A panel-cleaning robot trails a water hose. This arm reaches back from a swivel on the robot's roof and carries the hose's end behind the body.

Measure along the arm from the swivel's upright axis; the arm rises 7.5°.

- Swivel: a 27 mm post with a flat lug, which takes two M5 bolts at 31 and 60 mm on the arm's centreline.
- Hose coupling: a foot 12 mm wide on two M4 screws at 482 and 510 mm, 6 mm below the centreline. Its nipple ends at 560 mm, and its axis lies 18 mm out from the arm's flat side.
- Water tube: a clip on one M4 screw at 333 mm, also 6 mm below.
- Spare: one clearance hole for M4 at 118 mm, also 6 mm below. It stays empty.
- Load: 50 N straight down at 554 mm, on the nipple's axis.

It lives outdoors, and hands will grab it. We build 200 a year.

The load is vertical, so a flat bar on edge is enough: 24 mm high and 4.76 mm thick, laser-cut from 6061-T6 plate, drilled and anodised. It needs no bends, because lug, coupling and clip all bolt to its flat side.

The weakest section is at the spare 4.5 mm hole, 118 mm out. There 50 N at 436 mm gives about 22 N m, and the section left by the off-centre hole sees some 64 MPa, about a quarter of the yield stress. The load hangs 20 mm beside the bar's middle, so it also twists the bar with 1 N m; that adds only some 6 MPa of shear and turns the coupling by about 1.3°. The tip sinks about 6 mm under load.

With 24 mm of height, the coupling's 12 mm foot sits flush with the lower edge. The near end stops about 5 mm short of the post, and the far end is level with the nipple's tip. The long edges are broken by 0.3 mm for the hands that grab it, and the corners are rounded by 2 and 3 mm.

The part in CadQuery (millimetres):

```python
"""Hose arm."""

import cadquery as cq

ARM_T = 4.76
EDGE = 0.3
CLEAR = {3: 3.4, 4: 4.5, 5: 5.5, 6: 6.6, 8: 9}  # clearance holes
ARM_H = 24
ARM_L = 560
ARM_START = 16
ARM_BOLTS, ARM_HOLES = (31, 60), (118, 333, 510)
ARM_HOLE_DROP = 6
COUPLING_SCREWS = (-28, 0)

h = ARM_H / 2
arm = (
    cq.Workplane("XY")
    .polyline([(ARM_START + 2, -h), (ARM_L, -h), (ARM_L, h), (ARM_START + 4, h)])
    .close()
    .extrude(ARM_T)
)
arm = arm.edges("|Z").filter(lambda e: e.Center().x > ARM_L / 2).fillet(3)
arm = arm.edges("|Z").filter(lambda e: e.Center().x < ARM_L / 2).fillet(2)
arm = arm.faces("|Z").edges().chamfer(EDGE)

screw_xs = (*ARM_HOLES[:2], *[ARM_HOLES[2] + dx for dx in COUPLING_SCREWS])
arm = (
    arm.faces(">Z")
    .workplane(origin=(0, 0, 0))
    .pushPoints([(x, 0) for x in ARM_BOLTS])
    .hole(CLEAR[5])
    .pushPoints([(x, -ARM_HOLE_DROP) for x in screw_xs])
    .hole(CLEAR[4])
)

result = arm
```
